In a small slide, a pair of angular contact bearings sits in a bored housing and holds the lead screw. This part keeps their outer rings there. Distances run from the bearings' outer face toward the motor.
- Bearings: 19 mm outside; inner ring 10.2 mm outside, which turns. They stand 0.5 mm proud of their seat.
- Housing: M22 x 1 thread from 1 to 6 mm, with a 21 mm core below it.
- On the axis a 12 mm shim and a nut, 10 mm across flats, clamp the inner rings. A socket must reach that nut afterwards.
- A coupling 19 mm across turns from 6.5 mm onward.
- Thrust: 100 N in use, 540 N in a stall, perhaps 1,070 N with a wrongly set motor driver. The bearings must not lift.

A threaded ring clamps the bearings whatever their exact width, so nothing has to be shimmed. It is turned in 6061-T6, with nose, face and thread in one chucking, so the face presses squarely.

The nose is 18.6 mm across and 2.5 mm long. It passes the thread's core and bears on the outer ring only. The 16 mm bore clears the turning inner ring and lets a socket through to the nut. The length of 6 mm stops 0.5 mm short of the coupling.

Tightened to 7 N m, the ring presses with about 7,000 / (0.2 x 22) = 1,600 N. That is above the worst 1,070 N, so the bearings stay seated. Thread locker holds the setting.

There is no room for a hexagon, so four slots, 3.5 mm wide and 1.5 mm deep, take a pin socket. A 0.7 mm chamfer starts the fine thread.

The part in CadQuery (millimetres):

```python
"""Bearing ring. z = 0 bears on the outer ring; the slots are at the top."""

import cadquery as cq

HEAD_OPENING = 16
RING_THREAD, RING_LENGTH, RING_NOSE, RING_NOSE_LENGTH = 22, 6, 18.6, 2.5
RING_SLOTS, RING_SLOT_WIDTH, RING_SLOT_DEPTH = 4, 3.5, 1.5  # for a pin socket
THREAD_CHAMFER = 0.7
HUB_CHAMFER = 0.3

bore, nose, thread = HEAD_OPENING / 2, RING_NOSE / 2, RING_THREAD / 2

result = (
    cq.Workplane("XZ")
    .polyline([
        (bore, 0),
        (nose - HUB_CHAMFER, 0),
        (nose, HUB_CHAMFER),
        (nose, RING_NOSE_LENGTH),
        (thread - THREAD_CHAMFER, RING_NOSE_LENGTH),
        (thread, RING_NOSE_LENGTH + THREAD_CHAMFER),
        (thread, RING_LENGTH),
        (bore, RING_LENGTH),
    ])
    .close()
    .revolve(360, (0, 0), (0, 1))
    .faces(">Z")
    .workplane(origin=(0, 0, 0))
    .polarArray(thread, 0, 360, RING_SLOTS)
    .rect(RING_THREAD / 2, RING_SLOT_WIDTH)
    .cutBlind(-RING_SLOT_DEPTH)
)
```
